This ring closes the front of a fan wheel in a ceiling filter unit and forms the eye through which 0.27 m³/s of air enters. Heights in mm from the housing's top face, up positive.

- Join eleven blades of PA6-GF30. Their tips are 1.3 thick and end at -21. Each follows an arc of radius 260, from 120 to 154 from the axis, its outer end trailing by 24 degrees.
- Locate the blades while they are being joined.
- Run round a fixed inlet ring, 223.8 across outside, that reaches down to -13.7 and flares outward above -10 with a 10 mm radius. Keep a gap of 2 to 4 mm.
- Turn the air smoothly from the eye into the blades.
- Pass a 320 mm opening with the wheel.
- Turn at 1300 rpm, anticlockwise from above, at 5 to 40 °C.
- 3,000 a year; nothing may flake off.

The blades are PA6-GF30, so the shroud is moulded in the same plastic and welded to them by ultrasound.

Its eye is 230 mm across. That leaves 3.1 mm round the inlet ring's throat and 2.8 mm under its flare, within the range asked. The eye's edge stands at -8, so the ring dips 5.7 mm into it and the air is handed over inside the wheel.

On the air side a 12 mm radius leads from the eye to the flat underside at -22. The wall is 3 mm throughout.

Eleven grooves follow the blades, 1 mm deep in the flat underside, with 0.3 mm of play on each side of the tips. They hold the blades in place for welding and leave 2 mm of wall above. They stop about 2.5 mm inside the rim, which stays whole. Towards the eye they grow shallower over the 12 mm radius and run out 122 mm from the axis, which leaves about 5 mm of each tip unjoined.

Flat tips on flat groove floors would give ultrasonic welding nowhere to start the melt. So a pointed ridge runs along the middle of each floor, 0.5 mm high and 0.6 mm wide at its foot, and runs out with the groove towards the eye. Until it melts, it holds the shroud 0.5 mm high, and the tips still reach 0.5 mm into the grooves. Once it has melted, the tips lie on the floors at -21. The ridge's section is 0.15 mm², and the play beside the tips has 2 × 0.3 × 1 = 0.6 mm² of room for the melt.

The outside is 315 mm, 2.5 mm clear of the opening all round. Rim stress is only 1360 × 21.4² = 0.6 MPa.

The part in build123d (millimetres):

```python
"""Shroud."""

from build123d import *

T, BEND_R = 0.76, 1  # defaults of folded(); this part gives its own wall and radius
DECK = 95
WHEEL_D, WHEEL_WALL, DISC = 315, 3, 8 - DECK  # DISC: the back disc's upper face
BLADES, BLADE_T, BLADE_R, BLADE_WRAP, BLADE_DRAFT = 11, 3.6, 260, 24, 1
BLADE_IN, BLADE_OUT, BLADE_TONGUE, GROOVE_PLAY = 120, 154, 1, 0.3
SHROUD, EYE, EYE_R, EYE_TOP = -22, 230, 12, -8  # SHROUD: its underside
RIDGE_W, RIDGE_H = 0.6, 0.5  # on each groove's floor; it starts the melt and is gone after welding


def polar(radius, angle):
    return Vector(radius, 0).rotate(Axis.Z, angle)


def folded(*points, t=T, r=BEND_R):
    """Section of a sheet whose middle runs through the points."""
    with BuildSketch() as section:
        with BuildLine():
            FilletPolyline(*points, radius=r + t / 2)
        trace(line_width=t)
    return section.sketch


def blades(thickness=BLADE_T):
    """Backward-curved for a wheel that turns anticlockwise, seen from the inlet."""
    with BuildPart() as row:
        with BuildSketch(Plane.XY.offset(DISC)):
            with BuildLine(mode=Mode.PRIVATE):
                camber = RadiusArc(polar(BLADE_IN, 0), polar(BLADE_OUT, -BLADE_WRAP), BLADE_R)
            with PolarLocations(0, BLADES):
                SlotArc(camber, thickness)
        extrude(amount=SHROUD + BLADE_TONGUE - DISC, taper=BLADE_DRAFT)
    return row.part


def grooves():
    """Room for the blades' tips, notched to leave a pointed ridge along the middle of each floor."""
    with BuildPart() as ridge:
        with BuildLine(mode=Mode.PRIVATE):
            camber = RadiusArc(polar(BLADE_IN, 0), polar(BLADE_OUT, -BLADE_WRAP), BLADE_R)
        with BuildSketch(Plane(origin=camber @ 0, x_dir=(0, 0, 1), z_dir=camber % 0)):
            Polygon((-RIDGE_H, 0), (RIDGE_H, -RIDGE_W), (RIDGE_H, RIDGE_W), align=None)  # runs on past the floor, where it is RIDGE_W wide
        sweep(path=camber)
    with BuildPart() as row:
        add(blades(BLADE_T + 2 * GROOVE_PLAY))
        with PolarLocations(0, BLADES):
            add(Pos(0, 0, SHROUD + BLADE_TONGUE) * ridge.part, mode=Mode.SUBTRACT)
    return row.part


eye, land = (EYE + WHEEL_WALL) / 2, SHROUD + WHEEL_WALL / 2
with BuildPart() as shroud:
    with BuildSketch(Plane.XZ):
        add(folded((eye, EYE_TOP), (eye, land), (WHEEL_D / 2, land), t=WHEEL_WALL, r=EYE_R - WHEEL_WALL))
    revolve(axis=Axis.Z)
    add(grooves(), mode=Mode.SUBTRACT)  # they locate the blades for welding

result = shroud.part
```
